- Closes the back of a small humanoid robot's torso and lets out the heat of an 8 W computer. Three a year.
- Fits between two side walls, 122 mm apart inside. Datum: the walls' rear and lower edges.
- Held by M2.5 screws put in from outside through each wall, 10.5 ahead of the rear edge, at 30 and 121 above the lower edge. The inside can't be reached once it is closed.
- The roof's flanges start 140 above the lower edge.
- The computer's heat sink ends 7 ahead of the rear edge.
- Each wall has a rubber grommet 16 across, centred 20.5 ahead of the rear edge and 8 up, with leads passing inward.
- Dry indoor use. It comes off for every repair to the electronics.

The cover has to slip between finished walls and be screwed from outside, so I bend a U from 2 mm 5052 sheet: a back with two 16 mm flanges. Laser and brake need no tooling for three a year. Bending strays by about 0.3 mm a side, so I make it 121.4 wide for the 122 gap, and the screws draw the walls up. The flanges have 4.2 holes for self-clinching M2.5 nuts, since no hand reaches inside. At 138 high it stays under the roof's flanges.

The back's inner face clears the heat sink by 5 mm. Twenty slots of 50 × 9 in two columns open about 8,600 mm², with 4 mm bars between them. The flanges' lower front corners are cut away to 11 mm from the rear edge and 18 mm up, which clears the grommets by 1.5 mm.

The model, in CadQuery:

```python
"""Back cover. X = 0 lies midway between the walls, Y points backward and Z up; the walls' rear edges are at Y = 64, their lower edges at Z = 14."""

import cadquery as cq

SHEET = 2
BEND_R = 2
CORNER_R = 2
PRESS_HOLE = 4.2
FLANGE, FLANGE_HOLE = 16, 10.5  # a box flange and its row of screws, from the outer face
BEND_PLAY = 0.3  # what bending strays by: a bracket that slides over or between other parts is so much slacker, and its screws draw it up
HALF = 63
TORSO_BACK = 64
TORSO_LOW = 14
TORSO_TOP = 156
INSIDE = HALF - SHEET
WALL_TOP = TORSO_TOP - SHEET - BEND_R
COVER_ROWS = (44, 135)
COVER_NOTCH = (53, 32)
VENT, VENT_PITCH, VENT_COUNT = (50, 9), (54, 13), (2, 10)

COVER_SCREWS = [(TORSO_BACK - FLANGE_HOLE, z) for z in COVER_ROWS]
COVER_HALF = INSIDE - BEND_PLAY

cover = (
    cq.Workplane("XY", origin=(0, 0, TORSO_LOW))
    .polyline([
        (COVER_HALF, TORSO_BACK - FLANGE),
        (COVER_HALF, TORSO_BACK),
        (-COVER_HALF, TORSO_BACK),
        (-COVER_HALF, TORSO_BACK - FLANGE),
        (-COVER_HALF + SHEET, TORSO_BACK - FLANGE),
        (-COVER_HALF + SHEET, TORSO_BACK - SHEET),
        (COVER_HALF - SHEET, TORSO_BACK - SHEET),
        (COVER_HALF - SHEET, TORSO_BACK - FLANGE),
    ])
    .close()
    .extrude(WALL_TOP - TORSO_LOW)
    .edges("|Z and >>Y[-2]").fillet(BEND_R)
    .edges("|Z and >Y").fillet(BEND_R + SHEET)
)

vents = (
    cq.Workplane("XZ", origin=(0, TORSO_BACK, (TORSO_LOW + WALL_TOP) / 2))
    .rarray(*VENT_PITCH, *VENT_COUNT)
    .slot2D(*VENT)
    .extrude(SHEET)
)

# for the grommets
notch = (
    cq.Workplane("YZ", origin=(-HALF, 0, 0))
    .rect(*COVER_NOTCH, centered=False)
    .extrude(2 * HALF)
    .edges("|X").fillet(CORNER_R)
)

flange_nut_holes = (
    cq.Workplane("YZ", origin=(-INSIDE, 0, 0))
    .pushPoints(COVER_SCREWS)
    .circle(PRESS_HOLE / 2)
    .extrude(2 * INSIDE)
)

result = cover.cut(vents).cut(notch).cut(flange_nut_holes)
```
